Our climbing robot carries its scanner, up to 6 kg, on a plate across its tail. Coordinates are x from the mid-plane and y out from the building wall.

The tail bar has M6 threads at x ±50, y 188 and 224. A safety eye stands out of it at 19/218; its collar is 26 in diameter and must pass.

On the plate's outer side sit four guide blocks, 46 wide and 38 high, at x ±95, y 201 and 305, each with two M5 screws at ±15 in x. A lift housing, 62 × 50, is centred on −30/318, with M4 screws on 50 × 38. An M8 × 1 switch screws in at 95/267.

The power cable's plug has an 18 mm waist at 72/358. Hold it there with a separate cap on M3 screws at ±14 in x; it pulls 100 N square to the plate. Yearly need: twelve.

The guide blocks, lift housing and switch all need threads, so the plate is thick enough to tap: 6.35 mm 6061, laser-cut and anodised. That avoids loose nuts behind it, save the one that locks the switch.

The main field is 240 × 148 mm, from y 178 to 326, with a raised part behind the lift housing. Four windows save weight. The tall middle one, 68 × 94 mm, also lets the eye's collar through, so the eye stays on the tail bar.

An ear 38 mm wide rises to y 357.5 and ends in a half-round seat for the plug. That is 0.5 mm below the plug's centre, so the cap can clamp before the two meet. The cap's M3 threads go 7 mm into the ear's edge. The cable's pull bends the plate most beside the switch's hole, where 28 mm of width is left next to a window: 100 N × 91 mm on 188 mm³ is 48 MPa.

The model, in CadQuery:

```python
"""Tool plate."""

from math import radians, tan
import cadquery as cq

PITCH = {3: 0.5, 4: 0.7, 5: 0.8, 6: 1, 8: 1.25, 10: 1.5}
TAP_DRILL = {3: 2.5, 4: 3.3, 5: 4.2, 6: 5, 8: 6.8, 10: 8.5}
CLEAR = {3: 3.4, 4: 4.5, 5: 5.5, 6: 6.6, 8: 9, 10: 11}
SIDES = (-1, 1)
BOX_Z = 251
TETHER_AT = (72, 107)
TOOL_T, TOOL_HALF, TOOL_Z, TOOL_HOLES, TOOL_HOLES_Z = 6.35, 120, (178, 326), (100, 36), 206
WAIST_D = 18
EAR_W = 38
EAR_PITCH = 28
EAR_GAP = 1
ROD_Y = 95
BLOCK_SIZE = (50, 46, 38)
BLOCK_ZS = (201, 305)
BLOCK_PITCH = 30
LIFT_RANGE = (-10, 30)
STOP_COLLAR_Z = BLOCK_ZS[0] + BLOCK_SIZE[2] / 2 - LIFT_RANGE[0]
HOME_D = 8
LIFT_HOME = (ROD_Y, STOP_COLLAR_Z + LIFT_RANGE[1] + 7)  # it sees the stop collar at the top of the lift
LIFT_Y = -30
LIFT_Z = 318
LIFT_CASE = (62, 50)
LIFT_SCREWS = (50, 38)


def corners(dx, dy):
    return [(sx * dx / 2, sy * dy / 2) for sx in (-1, 1) for sy in (-1, 1)]


def rounded_block(y, z, width, height, r):
    """A block as thick as the plate, with rounded corners, centred on (y, z)."""
    return (
        cq.Workplane("XY")
        .rect(width, height)
        .extrude(TOOL_T)
        .edges("|Z")
        .fillet(r)
        .translate((y, z, 0))
    )


def drill_point(d):
    return d / 2 / tan(radians(59))


def drill_depth(size, thread):
    return thread + 3 * PITCH[size]


def thread_room(size, depth):
    """The room of a blind tapped hole that enters against the y axis."""
    core, end = TAP_DRILL[size], drill_depth(size, depth)
    return (
        cq.Workplane("XY")
        .polyline([
            (0, 0),
            (0, -end - drill_point(core)),
            (core / 2, -end),
            (core / 2, -depth),
            (size / 2, -depth),
            (size / 2, 0),
        ])
        .close()
        .revolve(360, (0, 0, 0), (0, 1, 0))
    )


BLOCKS = [(side * ROD_Y, z) for z in BLOCK_ZS for side in SIDES]
BLOCK_SCREWS = [(y + side * BLOCK_PITCH / 2, z) for y, z in BLOCKS for side in SIDES]
LIFT_HOLES = [(LIFT_Y + y, LIFT_Z + z) for y, z in corners(*LIFT_SCREWS)]
TOOL_SCREWS = [(y, TOOL_HOLES_Z + z) for y, z in corners(*TOOL_HOLES)]
EAR_AT = (TETHER_AT[0], BOX_Z + TETHER_AT[1])
EAR_YS = [side * EAR_PITCH / 2 for side in SIDES]
TOOL_WINDOWS = ((-76, 258, 68, 50), (0, 236, 68, 94), (63, 258, 42, 50), (36, BLOCK_ZS[1], 56, 26))  # the safety eye passes the tall one


def make_tool_plate():
    """Bolts to the tail bar, carries the lift, and seats the power cable's plug in an ear; x runs from the mid-plane, y out from the wall, and z = 0 is the outer side."""
    ear_top = EAR_AT[1] - EAR_GAP / 2
    ear = (
        cq.Workplane("XY")
        .box(EAR_W, ear_top - TOOL_Z[1], TOOL_T, centered=(True, False, False))
        .translate((EAR_AT[0], TOOL_Z[1], 0))
    )
    plate = (
        rounded_block(0, sum(TOOL_Z) / 2, 2 * TOOL_HALF, TOOL_Z[1] - TOOL_Z[0], 4)
        .union(rounded_block(LIFT_Y, LIFT_Z, *LIFT_CASE, 4))
        .union(ear)
    )
    for y, z, width, height in TOOL_WINDOWS:
        plate = plate.cut(rounded_block(y, z, width, height, 8))
    for points, d in (
        (LIFT_HOLES, 4),
        ([LIFT_HOME], HOME_D),
        ([EAR_AT], WAIST_D),
        (TOOL_SCREWS, CLEAR[6]),
        (BLOCK_SCREWS, 5),
    ):
        plate = plate.cut(cq.Workplane("XY").pushPoints(points).circle(d / 2).extrude(TOOL_T))
    room = thread_room(3, 7)
    for y in EAR_YS:
        plate = plate.cut(room.translate((EAR_AT[0] + y, ear_top, TOOL_T / 2)))
    return plate


result = make_tool_plate()
```
